Two pistons drive the fingers of a parts escapement, and this part is their cylinder block. X runs forward from its joint with the housing.
- Pistons: sealed for 16 mm bores, axes at Y ±8.65, travel 15 mm, 6 mm long over their 11 mm bumpers.
- Bushes close the bores: 16.32 mm spigots, inner faces at X 12.3, 17.2 mm rims from X 15.3.
- Housing: pocket 35.6 × 18.3 mm, round-ended, 16.1 deep; outside 38 mm round, flats 33.8 apart. #4-40 screws at Y ±9.2, Z ±12.3; 3/32 inch dowels at Y 5.3, Z ±13.8, standing out 4 mm.
- Two #10-32 hose fittings behind. Each hose sends one piston out and the other in, at up to 6.9 bar, through 0.6 mm chokes (press-in orifices, 3 × 2.5 mm).
- A returning piston can strike with 840 N.
- Yearly need: 500.

Travel and piston length put the bore's floor 21 mm behind the bush, at X −8.7. A flange 11.1 mm thick leaves 2.4 mm of floor. As a clamped plate it sees about 53 MPa at its edge from the 840 N blow, and a 0.4 mm radius eases the corner.

I machine it from 6061-T6 bar and anodise it. Block, bores and dowel holes are cut in one set-up, so that they stay in line. The block is 18.1 mm high, with 1.3 mm between the bores.

All air ways lie in this part. From each port a slanted 2 mm drilling leads to a 2.8 mm passage between the bores. Slits from an 8 mm keyseat cutter open that passage into the rear of one cylinder and the front of the other, with a seat for an orifice ahead of each. A 1/8 inch ball pressed into each passage's front end, and a 4 × 1 mm O-ring between each drilling's mouth and the housing, keep the air in. The bush seats are 16.4 mm, so a piston's seal passes the front slit unsqueezed at assembly.

The part in build123d (millimetres):

```python
"""Cap. X runs forward from its rear face here, so the brief's X 0 lies at CAP_L. The body is the housing."""

from collections import namedtuple
from math import cos, radians, sin, tan
from build123d import *

Thread = namedtuple("Thread", "name d pitch drill")
UNC4 = Thread("4-40", 0.112 * IN, IN / 40, 2.25)
UNF10 = Thread("10-32", 0.19 * IN, IN / 32, 4.0)
Screw = namedtuple("Screw", "thread length head key clear bore sunk")
CAP_SCREW = Screw(UNC4, 1 / 2 * IN, 4.65, 3 / 32 * IN, 3.0, 5.2, 3.2)
LEAD = 0.3  # lead-in chamfers
THREAD_LEAD = 0.1  # countersink beyond a thread's major diameter
EDGE = 0.15  # broken edges
BODY_D = 38
FLAT = 16.9  # axis to the top flat; the mounting flat lies opposite
CAP_L = 11.1
STROKE = 15
BORE_D, BORE_PITCH, FLOOR_T = 16, 17.3, 2.4  # blind bores in the cap
FLOOR_ROOT = 0.4  # radius round the floor, on which the piston lands
POCKET_H = 18.3  # the body's pocket for the cap's block
BLOCK_H = POCKET_H - 0.2
SEAL_LEAD, SEAL_ANGLE = 0.4, 30  # length and slope of the lead-ins that seals pass
SEAL_RISE = SEAL_LEAD * tan(radians(SEAL_ANGLE))
PISTON_L = 4
BUMPER_T = 1.5
DISH_DEPTH = 0.5
HUB_L = PISTON_L - 2 * DISH_DEPTH
SEAT_D, SEAT_L = 16.4, 4.3  # the bush's seat; in it the piston seal passes the front slit unsqueezed
SEAT_TAPER = (SEAT_D - BORE_D) / 2 / tan(radians(SEAL_ANGLE))
BUSH_L = 3.8
RIM_T = 0.8
RIM_PLAY = 0.1
BUSH_X = FLOOR_T + 2 * BUMPER_T + HUB_L + STROKE
POCKET_X = BUSH_X + BUSH_L
BLOCK_X = POCKET_X - RIM_T - RIM_PLAY
PORT_Z, PORT_THREAD_L, PORT_L = 1 / 2 * IN, 5, 6.3  # #10-32 UNF ports for gasket-sealed fittings
ORIFICE_SEAT_D, ORIFICE_SEAT_L = 2.93, 3.1  # undersize reamer
LINK_D, LINK_ANGLE = 2, 55
PASSAGE_D, PASSAGE_Z = 2.8, 6.5
LINK_L = (PORT_Z - PASSAGE_Z) / sin(radians(LINK_ANGLE))
SLIT_D, SLIT_W, SLIT_OFFSET, SLIT_ANGLE = 8, 1, 6.1, 40  # a keyseat cutter, fed so far from the bore's axis
SLITS_X = (BUSH_X - SLIT_W - RIM_PLAY, FLOOR_T + FLOOR_ROOT)  # the upper passage's, in cylinders A and B
PLUG_D = 3.1
PLUG_L = 4.8
GLAND_D, GLAND_DEPTH = 6, 0.78  # O-ring 4 x 1, which shuts each link's mouth against the body
CAP_SCREW_Y = 9.2
CAP_SCREW_Z = 12.3
PIN_L = 3 / 8 * IN
PIN_ROOM = 0.6
PIN_SLIP_D = 2.43
DOWEL_Y, DOWEL_Z, DOWEL_SUNK = 5.3, 13.8, 5.5  # both on the far side, so that the cap fits one way only
FORWARD = (1, 0, 0)
BACK = (-1, 0, 0)
FROM_BASE = (Align.CENTER, Align.CENTER, Align.MIN)
SIDES = (-1, 1)  # finger A, finger B
BORES_Y = [side * BORE_PITCH / 2 for side in SIDES]
CAP_SCREWS = [(a * CAP_SCREW_Y, b * CAP_SCREW_Z) for a in SIDES for b in SIDES]
DOWELS = [(DOWEL_Y, side * DOWEL_Z) for side in SIDES]


def link_way(level):
    """Inward along the link of the upper (1) or the lower (-1) port."""
    return Vector(-cos(radians(LINK_ANGLE)), 0, -level * sin(radians(LINK_ANGLE)))


def slits(level):
    """For both slits of that port's passage: the bore's axis and the slit's centre, at its rear wall."""
    inward, up = SLIT_OFFSET * cos(radians(SLIT_ANGLE)), SLIT_OFFSET * sin(radians(SLIT_ANGLE))
    return [((x, level * y, 0), (x, level * (y - side * inward), level * up)) for x, y, side in zip(SLITS_X, BORES_Y, SIDES)]


def hole(at, way, d, depth, lead=0.0):
    """A hole in the part being built, with a chamfer of lead at its mouth."""
    with Locations(Plane(at, z_dir=way)):
        Cylinder(d / 2, depth, align=FROM_BASE, mode=Mode.SUBTRACT)
        if lead:
            Cone(d / 2 + lead, d / 2, lead, align=FROM_BASE, mode=Mode.SUBTRACT)


def counterbored(at, way, screw, depth):
    hole(at, way, screw.clear, depth)
    hole(at, way, screw.bore, screw.sunk)


def outline(x):
    """The section of body and cap: a round with two flats."""
    with BuildSketch(Plane.YZ.offset(x)) as section:
        Circle(BODY_D / 2)
        Rectangle(2 * BODY_D, 2 * FLAT, mode=Mode.INTERSECT)
    return section.sketch


def block_outline(x, height):
    """The section of the cap's block, or of its pocket in the body."""
    with BuildSketch(Plane.YZ.offset(x)) as section:
        SlotCenterToCenter(BORE_PITCH, height)
    return section.sketch


with BuildPart() as cap:
    extrude(outline(0), CAP_L)
    chamfer(cap.faces().filter_by(Axis.X).edges(), EDGE)

    # The block that reaches into the body, with both cylinders and the seats of their bushes
    extrude(block_outline(CAP_L, BLOCK_H), BLOCK_X - CAP_L)
    for y in BORES_Y:
        hole((BLOCK_X, y, 0), BACK, BORE_D, BLOCK_X - FLOOR_T)
        hole((BLOCK_X, y, 0), BACK, SEAT_D, SEAT_L)
        with Locations(Plane((BLOCK_X, y, 0), z_dir=BACK)):
            Cone(SEAT_D / 2 + SEAL_RISE, SEAT_D / 2, SEAL_LEAD, align=FROM_BASE, mode=Mode.SUBTRACT)
        with Locations(Plane((BLOCK_X - SEAT_L, y, 0), z_dir=BACK)):
            Cone(SEAT_D / 2, BORE_D / 2, SEAT_TAPER, align=FROM_BASE, mode=Mode.SUBTRACT)
    fillet(cap.edges().filter_by_position(Axis.X, FLOOR_T - EDGE, FLOOR_T + EDGE).filter_by(GeomType.CIRCLE), FLOOR_ROOT)

    # Each port feeds the rear of one cylinder and the front of the other
    for level in SIDES:
        port, passage = (0, 0, level * PORT_Z), (BLOCK_X, 0, level * PASSAGE_Z)
        hole(port, FORWARD, PASSAGE_D, CAP_L)
        hole(port, FORWARD, ORIFICE_SEAT_D, PORT_L + ORIFICE_SEAT_L)
        hole(port, FORWARD, UNF10.drill, PORT_L)
        hole(port, FORWARD, UNF10.d, PORT_THREAD_L, THREAD_LEAD)
        hole((CAP_L, 0, level * PORT_Z), BACK, GLAND_D, GLAND_DEPTH)
        hole(Vector(CAP_L - GLAND_DEPTH, 0, level * PORT_Z) + link_way(level) * LINK_L, -link_way(level), LINK_D, 2 * LINK_L)
        hole(passage, BACK, PASSAGE_D, BLOCK_X - FLOOR_T)
        hole(passage, BACK, ORIFICE_SEAT_D, PLUG_L + ORIFICE_SEAT_L)
        hole(passage, BACK, PLUG_D, PLUG_L, EDGE)
        for _, centre in slits(level):
            hole(centre, FORWARD, SLIT_D, SLIT_W)

    # Screw and dowel holes
    for y, z in CAP_SCREWS:
        counterbored((0, y, z), FORWARD, CAP_SCREW, CAP_L)
    for y, z in DOWELS:
        hole((CAP_L, y, z), BACK, PIN_SLIP_D, PIN_L - DOWEL_SUNK + PIN_ROOM, LEAD)

result = cap.part
```
